The floor of a bench instrument has an opening 610 mm wide and 250 mm deep, through which a fitter reaches drives and wiring; this part closes it from below. Measured from the opening's centre, the floor has six M4 threads: at 313 mm left, in the middle and at 313 mm right, each 133 mm in front and behind. The floor's underside is only 8 mm above the bench, screw heads included. A 60 mm fan in the rear wall draws air out of the base, and that air must enter through this part, in its left half, without letting a finger in. The base also holds 230 V mains wiring, so this part must be earthed: it is bonded to the floor through its screws, with a toothed washer 0.5 mm thick under each head. 100 are needed a year.

With 8 mm to the bench there is no room for a deep lid, and the floor it lies on is flat, so a plain sheet does: 1.5 mm DC01 steel, laser-cut and powder coated. It leaves 6.5 mm underneath, enough for button heads and for air to flow in.

The sheet is 642 x 282 mm, so it laps the opening by 16 mm all round. The six 4.5 mm holes lie in the middle of that lap, 8 mm from the edge. Powder coat insulates, so the toothed washers must bite through it to bare steel; none may be left out. Corners are rounded to 6 mm.

Air enters through 24 slots of 60 x 5 mm, in two columns left of the centre. Together they open about 71 cm², against 28 cm² for a 60 mm fan, so the hatch doesn't throttle it. At 5 mm wide they keep fingers out.

The model, in build123d:

```python
"""Hatch. The opening's centre is at x = 15, y = 225, with y toward the rear; z = 0 is the bench."""

from collections import namedtuple
from build123d import *

UP = (0, 0, 1)
DOWN = (0, 0, -1)
RIGHT = (1, 0, 0)
BACK = (0, 1, 0)
CUT = Mode.SUBTRACT
CAP, BUTTON, SUNK = "ISO4762", "ISO7380", "ISO10642"
CLEARANCE = {3: 3.4, 4: 4.5, 5: 5.5}
COUNTERBORE = {3: 6, 4: 8, 5: 10}
HEADS = {CAP: {3: (5.5, 3, 2.5), 4: (7, 4, 3), 5: (8.5, 5, 4)}, BUTTON: {3: (5.7, 1.65, 2), 4: (7.6, 2.2, 2.5)}, SUNK: {3: (6.72, 1.86, 2), 4: (8.96, 2.48, 2.5), 5: (11.2, 3.1, 3)}}  # across, high, key


class Screws(namedtuple("Screws", "standard d length places")):
    """A group of like screws: each place is the seat of a head, with the shank along its -z."""

    def on(self, *frames):
        return self._replace(places=[frame * place for frame in frames for place in self.places])


def grid(xs, ys, zs):
    """All points with these coordinates; each is a number or several."""
    xs, ys, zs = (v if isinstance(v, (tuple, list)) else (v,) for v in (xs, ys, zs))
    return [(x, y, z) for x in xs for y in ys for z in zs]


def facing(out, points):
    """A place at each point whose z looks that way."""
    return [Location(Plane(point, x_dir=BACK if out[0] else RIGHT, z_dir=out)) for point in points]


def row(middle, pitch, count):
    return [middle + (k - (count - 1) / 2) * pitch for k in range(count)]


BASE_T = 1.5
FOOT_H = 8
HATCH, HATCH_LAP = ((-290, 320), (100, 350)), 16  # in the floor, for tilt drives and supply
EARTH_WASHER_T = 0.5
HATCH_PLACES = facing(DOWN, grid(row(sum(HATCH[0]) / 2, (HATCH[0][1] - HATCH[0][0] + HATCH_LAP) / 2, 3), (HATCH[1][0] - HATCH_LAP / 2, HATCH[1][1] + HATCH_LAP / 2), FOOT_H - BASE_T))
HATCH_SCREWS = Screws(BUTTON, 4, 6, [at * Pos(0, 0, EARTH_WASHER_T) for at in HATCH_PLACES])


def outline(axis, corners, start):
    """A sketch square to that axis; a corner (u, v, r) is rounded."""
    plane = {"x": Plane.YZ.offset(start), "y": Plane.XZ.offset(-start), "z": Plane.XY.offset(start)}[axis]
    with BuildSketch(plane) as sketch:
        Polygon(*[c[:2] for c in corners], align=None)
        for u, v, r in (c for c in corners if len(c) > 2 and c[2]):
            fillet(sketch.vertices().sort_by_distance((u, v, 0))[0], r)
    return sketch.sketch


def prism(axis, corners, span, mode=Mode.ADD):
    extrude(outline(axis, corners, span[0]), span[1] - span[0], dir={"x": RIGHT, "y": BACK, "z": UP}[axis], mode=mode)


def block(x, y, z, mode=Mode.ADD, r=0, axis="z"):
    """A box between these bounds, with the edges along the axis rounded."""
    u, v, span = {"x": (y, z, x), "y": (x, z, y), "z": (x, y, z)}[axis]
    prism(axis, [(u[0], v[0], r), (u[1], v[0], r), (u[1], v[1], r), (u[0], v[1], r)], span, mode)


def rod(places, d, span, mode=Mode.ADD):
    """A cylinder along each place's z."""
    with Locations(*[at * Pos(0, 0, sum(span) / 2) for at in places]):
        Cylinder(d / 2, span[1] - span[0], mode=mode)


def hole(places, d, depth):
    rod(places, d, (-depth, 0), CUT)


def slots(places, length, width, depth):
    with BuildSketch(*[Plane(at) for at in places]) as sketch:
        SlotOverall(length, width)
    extrude(sketch.sketch, -depth, mode=CUT)


def clear(screws, sunk=0):
    """Clearance holes, countersunk for sunk heads, or counterbored from that far above the seat."""
    hole(screws.places, CLEARANCE[screws.d], screws.length)
    if screws.standard == SUNK:
        head, high, _ = HEADS[SUNK][screws.d]
        with Locations(*[at * Pos(0, 0, -high / 2) for at in screws.places]):
            Cone(screws.d / 2, head / 2, high, mode=CUT)
    elif sunk:
        rod(screws.places, COUNTERBORE[screws.d], (0, sunk), CUT)


with BuildPart() as hatch:
    block(*[(low - HATCH_LAP, high + HATCH_LAP) for low, high in HATCH], (FOOT_H - BASE_T, FOOT_H), r=6)
    clear(HATCH_SCREWS)
    slots(facing(UP, grid((-230, -150), row(220, 12, 12), FOOT_H)), 60, 5, BASE_T)  # air inlet

result = hatch.part
```
